A pocket quadcopter's cell, 20 x 72 x 8 mm and 15 g, goes in through a hatch in the belly, and this lid closes the hatch and carries the cell. Take the belly's outer face and the hatch's front edge as datum. The hatch is 21.2 mm wide and 85 mm long in a floor 1 mm thick, and the cell lies from 6 to 78 mm. From 9.9 to 74.1 mm the floor is missing out to a width of 23.2 mm, and the body's 1 mm side walls end 4 mm above the belly. Ahead of the cell there is room 16 mm wide and 8.4 mm high; beyond the hatch's edges, inside, 1.5 mm are free at the front and 1.6 mm at the rear. In the middle of the hatch's front edge the floor has a nail notch, 5 mm wide and 1.3 mm deep toward the front. The lid must hold 3 N from the cell, keep belly landings off it, and open with a fingernail. We need 100,000 a year.

Landing loads settle the section. A flat 1 mm plate would push on the cell, so the lid is a channel: side walls 1 mm thick rise to 3.9 mm above the belly, right under the body's walls. After 0.1 mm of travel they carry the landing, and they also stiffen the lid against the cell's 3 N. I estimate a bow of about half a millimetre, to be tested.

Two tabs at the rear hook 1.5 mm over the floor. The front has a hairpin spring, 0.9 mm thick and 8 mm high, which uses the free height ahead of the cell. A short straight tongue would have to bend much more sharply. Its barb catches 1.0 mm of floor on each side of the nail notch and has a sloped lead-in, so the lid clicks shut. A fingernail in the notch pushes the spring back and frees the barb.

It is moulded in ABS in one piece with its latch. The lower mould half reaches up into the hairpin and under the barb, so no slide is needed. Two 12 x 1.2 mm vents lie behind the cell, clear of the pouch.

CAD program (CadQuery, mm):

```python
"""Battery lid, as it sits in the body: z points up, y to the rear. The belly's outer face is at z = 1.5, the hatch's front edge at y = -42."""

import cadquery as cq

DRAFT = 0.6  # degrees, on walls along the pull
WALL = 1.0
PLAY = 0.15  # each side of a moulded piece that moves or drops in
LENGTH = 115
BELLY = 1.5
FLOOR = BELLY + WALL
SPINE_X = 11.6
BAY_X = 10.6
HATCH_FRONT, HATCH_REAR = -42, 43
LATCH_HALF, LATCH_ROOT, LATCH_TOP, LATCH_T, LATCH_BARB = 4.5, -37.3, 9.5, 0.9, 1
LID_SIDE_Y = 32
LID_SIDE_TOP = 5.4
LID_TAB_X, LID_TAB_W, LID_TAB_L = 8.2, 3.5, 1.5
LID_VENT, LID_VENT_PITCH, LID_VENT_Y = (12, 1.2), 2.4, 39.4  # behind the cell, clear of the pouch


def latch_hollow(wall=0.0):
    """The room inside the lid's hairpin spring, seen from the side; with a wall, the spring's outside."""
    low, high, lean = HATCH_FRONT + PLAY + LATCH_T - wall, LATCH_ROOT - LATCH_T + wall, 0.25
    bend = LATCH_TOP - LATCH_T + wall - ((high - low) / 2 - lean)
    return (
        cq.Workplane("YZ")
        .moveTo(low, BELLY)
        .lineTo(low + lean, bend)
        .threePointArc(((low + high) / 2, LATCH_TOP - LATCH_T + wall), (high - lean, bend))
        .lineTo(high, BELLY)
        .close()
    )


def make_battery_lid():  # a channel, closed under the cell
    front, rear = HATCH_FRONT + PLAY, HATCH_REAR - PLAY

    # the barb, with its lead-in above
    barb = (
        cq.Workplane("YZ")
        .polyline([
            (front + 0.5, FLOOR + 0.1),
            (front + 0.5, FLOOR + 3.4),
            (HATCH_FRONT - LATCH_BARB, FLOOR + 0.5),
            (HATCH_FRONT - LATCH_BARB, FLOOR + 0.1),
        ])
        .close()
        .extrude(LATCH_HALF, both=True)
    )
    drafted = (
        cq.Workplane("XY", origin=(0, 0, BELLY))
        .rect(2 * LATCH_HALF - 0.1, 2 * LENGTH)
        .extrude(LATCH_TOP, taper=DRAFT)
    )
    latch = (
        latch_hollow(LATCH_T)
        .extrude(LATCH_HALF, both=True)
        .union(barb)
        .cut(latch_hollow().extrude(LATCH_HALF, both=True))
        .intersect(drafted)
    )

    middle = cq.Workplane("XY", origin=(0, 0, BELLY)).rect(2 * SPINE_X, 2 * LID_SIDE_Y).extrude(FLOOR - BELLY)
    notch = (
        cq.Workplane("XY", origin=(0, LATCH_ROOT - LATCH_T - 4, BELLY))
        .rect(2 * LATCH_HALF + 2, 8)
        .extrude(FLOOR - BELLY)
    )
    vents = (
        cq.Workplane("XY", origin=(0, LID_VENT_Y, BELLY))
        .rarray(1, LID_VENT_PITCH, 1, 2)
        .slot2D(*LID_VENT)
        .extrude(FLOOR - BELLY)
    )
    plate = (
        cq.Workplane("XY", origin=(0, (front + rear) / 2, BELLY))
        .rect(2 * (BAY_X - PLAY), rear - front)
        .extrude(FLOOR - BELLY)
        .edges("|Z")
        .fillet(0.5)
        .union(middle)
        .cut(notch)
        .cut(vents)
    )

    # side walls
    x = (SPINE_X + BAY_X) / 2
    walls = (
        cq.Workplane("XY", origin=(0, 0, FLOOR))
        .pushPoints([(-x, 0), (x, 0)])
        .rect(SPINE_X - BAY_X, 2 * LID_SIDE_Y)
        .extrude(LID_SIDE_TOP - FLOOR, taper=DRAFT)
    )
    lid = (
        plate.union(latch)
        .union(walls)
        .edges("|Y")
        .edges("<Z")
        .edges("<X or >X")
        .fillet(FLOOR - BELLY - 0.1)
    )

    # tabs that hook over the floor
    tabs = (
        cq.Workplane("XY", origin=(0, 0, FLOOR))
        .pushPoints([(-LID_TAB_X, rear), (LID_TAB_X, rear)])
        .rect(LID_TAB_W, 2 * (LID_TAB_L + PLAY))
        .extrude(WALL)
        .edges("|Z")
        .fillet(0.4)
    )
    return lid.union(tabs)


result = make_battery_lid()
```
